A balance cylinder holds up the vertical ram of a measuring machine. Its rod hangs from the piece wanted here, which closes the top of the column behind the ram. Zero is the middle of the column's front face at its top; y runs rearward.

The column is a channel 80 wide and 28 deep with 8 mm walls, open to the rear. It has M4 threads at x ±36, y = 5 and 22. The rod's hanger has an M6 stud, 8 long with its relief, and must hang at x = 0, y = -52.5. It pulls down with 38 N, and 70 N at full air pressure.

A belt support on the column's rear rises up to 7 mm above its top, at x -29 to -7, y 8 to 21. Its tensioning screw is turned from above. The cover leaves 13 mm of headroom over the column and 9 mm in front of it. Make 300 a year.

The piece is a short bracket loaded at its tip, under low headroom. A flat plate of 8 mm does it: the 70 N acts 57.5 mm in front of the first screws, and on the 75 mm of metal left between their holes that is 70 × 57.5 / 800 = 5 MPa. The same 8 mm holds the whole M6 stud, which screws straight into the plate.

I mill it from 6061-T6 plate in two set-ups. It is 84 mm wide over the column and narrows to 28 mm beyond the hanger, since the moment falls toward the tip.

A notch 26 mm wide, open to the rear, lets the belt support rise through the plate with 2 mm on either side. It also gives the key a straight way to the tensioning screw, so the belt can be set with the plate in place. The notch starts just behind the front screws' centres, so the plate has its full width over the column's front edge.

The part in CadQuery (millimetres):

```python
"""Top plate. Notched for the belt support, whose tensioning screw is turned from above.

The brief's zero lies at (0, -90, 803) here, with the axes the same way round.
"""

import cadquery as cq

BOTH = (-1, 1)
PAD_GAP = 2
PAD_SIZES = {"Large pad": (63, 16, 0.015), "Pad": (50, 16, 0.012), "Small pad": (38, 13, 0.01)}
WALL, GAP = 12, PAD_SIZES["Pad"][1] + PAD_GAP
BEAM_Y = (-60, 100)
SLIDER_FRONT = BEAM_Y[0] - GAP - WALL
RAM_W = 55
GUIDE_WALL = 10
GUIDE_W = RAM_W + 2 * (PAD_SIZES["Small pad"][1] + PAD_GAP + GUIDE_WALL)
RAM_Y = SLIDER_FRONT - GUIDE_W / 2
SPINE_W, SPINE_T, SPINE_D, SPINE_Z = 80, 8, 28, (135, 803)
JACK_NOTCH = ((-31, -5), -84.5)
ROD_D = 6
CLEARANCE = {3: 3.4, 4: 4.5, 5: 5.5, 6: 6.6, 8: 9}

TOP_PLATE_SCREWS = [(s * (SPINE_W - SPINE_T) / 2, y) for s in BOTH for y in (-85, -68)]

side = [(14, RAM_Y - 12), (SPINE_W / 2 + 2, SLIDER_FRONT - 5), (SPINE_W / 2 + 2, SLIDER_FRONT + SPINE_D)]
plate = (
    cq.Workplane("XY", origin=(0, 0, SPINE_Z[1]))
    .polyline(side + [(-x, y) for x, y in side[::-1]])
    .close()
    .extrude(SPINE_T)
    .edges("|Z exc >Y")
    .fillet(6)
    .edges("|Z and >Y")
    .fillet(2)
)

(left, right), front = JACK_NOTCH
notch = (
    cq.Workplane("XY", origin=(0, 0, SPINE_Z[1]))
    .center((left + right) / 2, front / 2)
    .rect(right - left, -front)
    .extrude(SPINE_T)
    .edges("|Z")
    .fillet(3.1)
)

result = (
    plate.cut(notch)
    .faces(">Z")
    .workplane(origin=(0, 0, 0))
    .pushPoints(TOP_PLATE_SCREWS)
    .hole(CLEARANCE[4])
    .faces(">Z")
    .workplane(origin=(0, 0, 0))
    .pushPoints([(0, RAM_Y)])
    .hole(ROD_D)
)
```
